Base and front wall of a bench-top laboratory detector, 1,000 a year, bearing the instrument's 13.9 kg and 16.3 kg stacked on it. In mm from case front (x), middle (y, left positive) and bench (z), it stands on 10 mm feet at (95/465,±110), lets in fan air and holds optics legs (70,−107), (145,76), (346,74), (330,−102.5), lamp house (385/470,−18), rear panel (488,±80), lamp supply (386/466,8/56), all M4, and power supply (380.5/435.5,97), M3. The wall, front face x 47, takes at (y,z) the bezel (±111.5,143) and (111.5,19), a thumb screw (10.5,106), all M4, a 16 mm grommet (30,205), the sliding cell (18…66,78.2…131.7), its switch tab (−8…−7,62…70) and a tray (−101…1,11.2…20.2); it keeps a slot (−91…−28,108…118) and M4 holes (−101/−18,46.5/128.5) for an option, and spare M4 holes (89,18.5) and (−111,18.5); covers lie at y ±129, M4 at (x,z) (57,227.5) both sides, (57,65) left, (57,21.5) and (402.5,22) right; the left one ends at z 38, the lamp unit enters right above z 30.

Floor and front wall are one sheet of 1.2 mm galvanised DX51D, laser cut and bent, so 1,000 a year need no press tool of their own. All bends share one 1.2 mm inside radius.

Each foot carries 30.2 × 9.81 / 4 = 74 N. Its screw is 18 mm from a folded side flange, which stiffens the floor there. The right flange stops at z 28, 2 mm under the lamp unit's path. The left one rises to z 50 and backs the cover's lower edge by 12 mm.

Feet, bezel and covers screw into drawn collars 1.3 mm high. With the sheet they give 2.5 mm of M4 thread, 3.6 turns; the bare sheet would give 1.7.

The tray's slot runs through the front bend, so the tray slides in along the floor with 1 mm free at each side and above. The cell's opening clears its body by at least 0.4 mm at the sides and below. Twenty-six floor slots, 30 × 4 mm, admit the fan's air.

CAD program (build123d, mm):

```python
"""Chassis."""

from math import cos, radians, sin
from build123d import *

X, Y, Z = Vector(1, 0, 0), Vector(0, 1, 0), Vector(0, 0, 1)
CUT = Mode.SUBTRACT
SIDES = (-1, 1)
CLEAR = {3: 3.4, 4: 4.5}  # clearance holes, by thread
COLLAR = {3: 1.1, 4: 1.3}  # height of an extruded, tapped collar


def about(middle, size):
    return middle - size / 2, middle + size / 2


DEPTH = 500
HALF = 130
TOP = 243
FOOT_H = 10
FRAME_T = 1.2
COVER_T = 1
FRONT = 47  # face of the chassis' front wall
DECK, BEND = FOOT_H + FRAME_T, 2 * FRAME_T
INNER = HALF - COVER_T
FRAME_TOP = TOP - 2
LEFT_SKIRT = 38  # lower edge of the cover's left side
COVER_SCREWS = [(57, -1, 227.5), (491.5, -1, 227.5), (57, -1, 21.5)]  # x, side, z
COVER_SCREWS += [(x, 1, z) for x in (57, 491.5) for z in (65, 227.5)]  # left side
HATCH_SCREWS = [(402.5, -1, 22), (460.5, -1, 206.5)]
FEET = [(x, s * 110) for x in (95, 465) for s in SIDES]
SIDE_TOPS = (28, LEFT_SKIRT + 12)  # of the side flanges; the lamp unit passes over the right one
OPTION_SLOT = ((-91, -28), (108, 118))
OPTION_HOLES = [(y, z) for y in (-101, -18) for z in (46.5, 128.5)]
SPARE_HOLES = [(89, 18.5), (-111, 18.5)]  # raised clear of the bend
BEZEL_SCREWS = [(111.5, 143), (-111.5, 143), (111.5, 19)]
TRAY_Y = (-101, 1)
TRAY_H = 9
PANEL_PORT, PORT_D = (30, 205), 16
VENT_L, VENT_W = 30, 4
FLOOR_VENTS = [(x, -85 + 8 * k) for x in (400, 436) for k in range(7)] + [(x, -115 + 8 * k) for x in (180, 260) for k in range(6)]
REAR_SCREWS = [(488, y) for y in (-80, 80)]
PSU_AT = (408, 97)
PSU_PITCH = 55
PSU_SCREWS = [(PSU_AT[0] + s * PSU_PITCH / 2, PSU_AT[1]) for s in SIDES]
BALLAST_AT = (426, 32)
BALLAST_PITCH = (80, 48)
BALLAST_SCREWS = [(BALLAST_AT[0] + a * BALLAST_PITCH[0] / 2, BALLAST_AT[1] + b * BALLAST_PITCH[1] / 2) for a in SIDES for b in SIDES]
LEG_H = 60
BASE = DECK + LEG_H  # heights of the housing count from here
SEAT = 7
RIM = 62
FACE = FRONT + FRAME_T
ARM_Y = (-109, -96)
BAY_Y = (18, 66.2)
LEGS = [(70, -107), (145, 76), (346, 74), (330, sum(ARM_Y) / 2)]
CAP_Y = (-8, 67)
THUMB = (10.5, 106)
TRIP_W = 8
HOUSE_FEET = [(x, -18) for x in (385, 470)]
SWITCH_T = 10.3
TRIP_Z = BASE - SWITCH_T / 2


def at(point, z=Z, x=None):
    """The place at a point, with its z axis along z."""
    return Location(Plane(point, x_dir=x, z_dir=z))


def block(xs, ys, zs, mode=Mode.ADD):
    with Locations([tuple(sum(span) / 2 for span in (xs, ys, zs))]):
        Box(*(abs(b - a) for a, b in (xs, ys, zs)), mode=mode)


def pegs(points, along, d, length, mode=Mode.ADD):
    with Locations([at(p, along) for p in points]):
        Cylinder(d / 2, length, align=(Align.CENTER, Align.CENTER, Align.MIN), mode=mode)


def holes(points, along, d, depth):
    pegs(points, along, d, depth, CUT)


def flange(start, end, toward, out, reach, t, r=None, angle=90):
    """A bend and its leg on an edge of a sheet's inner face; reach counts from the sheet's outer face."""
    r, start = r or t, Vector(start)
    leg = Vector(cos(radians(angle)), sin(radians(angle))) * (reach - r - t)
    with BuildSketch(Plane(start, x_dir=out, z_dir=out.cross(toward))) as section:
        with BuildLine():
            inner, outer = (CenterArc((0, r), radius, -90, angle) for radius in (r, r + t))
            Line(inner @ 0, outer @ 0)
            Polyline(inner @ 1, inner @ 1 + leg, outer @ 1 + leg, outer @ 1)
        make_face()
    extrude(section.sketch, (Vector(end) - start).length, dir=Vector(end) - start)


def collars(spots, t):
    """Extruded, tapped collars: (point on the face that they rise from, way, thread)."""
    for point, way, m in spots:
        pegs([point], way, m + t, COLLAR[m])
        holes([Vector(point) - way * t], way, m, t + COLLAR[m])


def vents(points, normal, along):
    with BuildSketch(*[Plane(p, x_dir=along, z_dir=normal) for p in points]) as slots:
        SlotOverall(VENT_L, VENT_W)
    extrude(slots.sketch, FRAME_T, mode=CUT)


def side_point(x, side, z, inset=0):
    return x, side * (HALF - inset), z


CHASSIS_COLLARS = ([((x, y, DECK), Z, 4) for x, y in FEET] + [((FACE, y, z), X, 4) for y, z in BEZEL_SCREWS]
                   + [(side_point(*p, COVER_T + FRAME_T), Y * -p[1], 4) for p in COVER_SCREWS + HATCH_SCREWS[:1] if p[0] < 450])
formed = True

t, w, x0 = FRAME_T, INNER - BEND, FRONT + BEND
with BuildPart() as part:
    block((x0, DEPTH), (-w, w), (FOOT_H, DECK))
    flange((x0, -w + 1, DECK), (x0, w - 1, DECK), Z, -X, FRAME_TOP - FOOT_H, t)
    block((FRONT, FACE), (-w, w), (FOOT_H + BEND + 2, FRAME_TOP))
    for s, height in zip(SIDES, SIDE_TOPS):
        flange((67, s * w, DECK), (DEPTH, s * w, DECK), Z, Y * s, height - FOOT_H, t)
        flange((FACE, s * w, FOOT_H + BEND + 2), (FACE, s * w, FRAME_TOP - 3), X, Y * s, 19, t)
    block((FRONT, FRONT + 6), (TRAY_Y[0] - 1, TRAY_Y[1] + 1), (FOOT_H, DECK + TRAY_H + 1), CUT)
    block((FRONT, FACE), *OPTION_SLOT, CUT)
    block((FRONT, FACE), (BAY_Y[0] - 0.4, BAY_Y[1] + 0.4), (BASE + SEAT - 0.4, BASE + RIM), CUT)
    block((FRONT, FACE), about(CAP_Y[0] + COVER_T / 2, 4), about(TRIP_Z, TRIP_W + 2), CUT)
    holes([(FRONT, y, z) for y, z in OPTION_HOLES + SPARE_HOLES + [THUMB]], X, CLEAR[4], t)
    holes([(FRONT, *PANEL_PORT)], X, PORT_D, t)
    holes([(x, y, FOOT_H) for x, y in LEGS + HOUSE_FEET + REAR_SCREWS + BALLAST_SCREWS], Z, CLEAR[4], t)
    holes([(x, y, FOOT_H) for x, y in PSU_SCREWS], Z, CLEAR[3], t)
    vents([(x, y, FOOT_H) for x, y in FLOOR_VENTS], Z, X)
    if formed:
        collars(CHASSIS_COLLARS, t)

result = part.part
```
